In a small aircraft one crank folds four arms, and this part joins the crank to one of them. It runs on two upright pins, 40 mm apart, each 2.95 mm in diameter and 1.5 mm tall, standing on faces at the same level; a screw head 4 mm wide and 1.6 mm high sits on each. The ceiling is 5.5 mm above those faces. With the arm open, a round boss of 3.6 mm radius stands beside the part, its centre 18.6 mm along from the crank's pin and 7.4 mm to the side; it moves away as the arm folds. If an arm jams, the servo pulls with about 20 N. There is dust and no lubrication. 400 a year.

Dry, dusty pins and a load of only 20 N point to acetal, which runs on steel without grease. I mill it from sheet, and ream both 3 mm eyes in the same set-up, because their distance sets the arm's angle.

The link is 2.5 mm thick. A 4.3 mm counterbore, 1.2 mm deep, sinks most of each screw head and leaves a 1.3 mm floor on the 1.5 mm pin, so the link keeps 0.1 mm of play above and below. The smaller eye has about 6.9 mm² of section across its bore: 20 N makes 3 MPa.

On the boss's side the edge draws in to 3 mm from the centreline at a waist 20 mm along. That leaves about 0.8 mm to the boss, twice what a straight edge between the eyes would. Past the waist the link widens to a shoulder, with a 2.5 mm hole through it.

CAD program (FreeCAD, mm):

```python
"""Link."""

import FreeCAD as App
import Part
from FreeCAD import Vector

LINK_L, LINK_T, LINK_ENDS = 40, 2.5, (3.2, 3.7)
LINK_SHOULDER, LINK_WAIST, LINK_HOLE, LINK_HOLE_D = (24.5, 5), (20, 3), (25, 0.8), 2.5
LINK_FILLET = 3
LINK_PIN_D = 3
LINK_BORE = 4.3
LINK_BORE_DEPTH = 1.2


def link_outline():
    inner, outer = LINK_ENDS
    top = Part.makePolygon([
        Vector(LINK_L, outer, 0),
        Vector(*LINK_SHOULDER, 0),
        Vector(*LINK_WAIST, 0),
        Vector(0, inner, 0),
    ])
    inner_end = Part.Arc(Vector(0, inner, 0), Vector(-inner, 0, 0), Vector(0, -inner, 0))
    bottom = Part.LineSegment(Vector(0, -inner, 0), Vector(LINK_L, -outer, 0))
    outer_end = Part.Arc(
        Vector(LINK_L, -outer, 0), Vector(LINK_L + outer, 0, 0), Vector(LINK_L, outer, 0)
    )
    edges = top.Edges + [inner_end.toShape(), bottom.toShape(), outer_end.toShape()]
    return Part.Face(Part.Wire(edges))


link = link_outline().extrude(Vector(0, 0, LINK_T))
corners = [
    e for e in link.Edges
    if e.BoundBox.ZLength > LINK_T / 2 and 1 < e.CenterOfMass.x < LINK_L - 1
]
link = link.makeFillet(LINK_FILLET, corners)

holes = []
for x in (0, LINK_L):
    holes.append(Part.makeCylinder(LINK_PIN_D / 2, LINK_T + 2, Vector(x, 0, -1)))
    holes.append(
        Part.makeCylinder(LINK_BORE / 2, LINK_BORE_DEPTH + 1, Vector(x, 0, LINK_T - LINK_BORE_DEPTH))
    )
holes.append(Part.makeCylinder(LINK_HOLE_D / 2, LINK_T + 2, Vector(*LINK_HOLE, -1)))

for hole in holes:
    link = link.cut(hole)

result = link.removeSplitter()
Part.show(result)
```
